Under a floor robot, infrared sensors look down for stairs. Each needs a window that lets infrared through and keeps dust and splashes off its board. There are four in a robot, so 240,000 a year.

Datum: the middle of a flat seat in the robot's black housing, z up.

- Two shafts lead down from the seat, one for the emitter and one for the receiver. Each runs from x = 0.6 to 7.15 on its side and is 7.3 wide.
- The black wall between them is 1.2 thick and 6.4 wide, and stands 1.2 above the seat.
- The circuit board, 25 by 10, lies on top of the window with its parts facing down, at x = ±3. They are up to 1.8 high.
- Screws of 2.2 mm pass down into the housing at x = ±9.5.

Light must not leak from emitter to receiver. Daylight should be kept out.

The main risk is light that travels inside the window from one side to the other. So the window has two separate cups, joined only by a flange, and the housing's black wall comes up through a slot in that flange. Two strips of about 1.6 mm remain at the slot's ends; they hold the cups together and are the only path left.

I mould it in polycarbonate, dyed to pass infrared only, in a polished mould.

The flange is 25 by 10 like the board, and 1.2 thick, so the board rests on it and on the wall at the same height. Two 2.4 holes let the board's own screws hold both. The cups reach 5 mm down and fill the shafts with 0.15 mm of play, which keeps dust from the board. Their walls and ends are 1 mm thick, and the hollow inside leaves room for the parts.

The model, in build123d:

```python
"""Cliff window. Passes infrared only. The chassis' black wall stands between its cups and comes up through its flange."""

import math
from build123d import *

DRAFT = 0.6  # degrees
SMALL_CLEAR = 2.4
SENSOR_L, SENSOR_W, SENSOR_HOLES, CUP_L, CUP_W, CUP_FLANGE = 25, 10, 9.5, 14, 7, 1.2
SEPTUM = 1.2


def outline(points, r=0):
    """A face inside straight lines and arcs, its corners rounded to r."""
    with BuildSketch() as face:
        with BuildLine():
            here = points[0]
            for step in [*points[1:], points[0]]:
                if isinstance(step[0], tuple):
                    ThreePointArc(here, *step)
                    here = step[1]
                elif step != here:
                    Line(here, step)
                    here = step
        make_face()
        if r:
            fillet(face.vertices(), r)
    return face.sketch


def oblong(x0, x1, y0, y1, r=0):
    return outline([(x0, y0), (x1, y0), (x1, y1), (x0, y1)], r)


def centred(w, h, r=0, at=(0, 0)):
    return oblong(at[0] - w / 2, at[0] + w / 2, at[1] - h / 2, at[1] + h / 2, r)


def discs(d, *places):
    with BuildSketch() as face:
        with Locations(*(places or [(0, 0)])):
            Circle(d / 2)
    return face.sketch


def merged(sketches):
    with BuildSketch() as face:
        for sketch in sketches:
            add(sketch)
    return face.sketch


def prism(sketch, z0, z1, taper=DRAFT, on=Plane.XY):
    """The sketch, true at z0, drawn out to z1 with draft."""
    base, way = on.offset(z0), on.z_dir * math.copysign(1, z1 - z0)
    lumps = []
    for face in sketch.faces():
        with BuildPart() as lump:
            extrude(base * face, amount=abs(z1 - z0), dir=way)
            if taper:
                draft([f for f in lump.faces() if abs(f.normal_at().dot(way)) < 1e-4], Plane(base.origin, z_dir=way), taper)
        lumps += lump.solids()
    return lumps


def pad(sketch, z0, z1, taper=DRAFT, on=Plane.XY):
    add(prism(sketch, z0, z1, taper, on))


def pocket(sketch, z0, z1, taper=DRAFT, on=Plane.XY):
    add(prism(sketch, z0, z1, taper, on), mode=Mode.SUBTRACT)


def pierce(sketch, z0, z1, on=Plane.XY):
    pocket(sketch, z0, z1, 0, on)


def cup_plans(by=0):
    """A cliff sensor's two cups, one for its emitter and one for its receiver."""
    return merged(oblong(s * (SEPTUM / 2 + 0.15 - by), s * (CUP_L / 2 + by), -CUP_W / 2 - by, CUP_W / 2 + by, max(0.5, 1 + by)) for s in (1, -1))


def sensor_holes():
    return [(-SENSOR_HOLES, 0), (SENSOR_HOLES, 0)]


with BuildPart() as window:
    pad(centred(SENSOR_L, SENSOR_W, 2), 0, CUP_FLANGE, 0)
    pad(cup_plans(), 0, -5)
    pocket(cup_plans(-1), CUP_FLANGE, -4)
    pierce(discs(SMALL_CLEAR, *sensor_holes()) + centred(SEPTUM + 0.3, CUP_W - 0.3), 0, CUP_FLANGE)

result = window.part
```
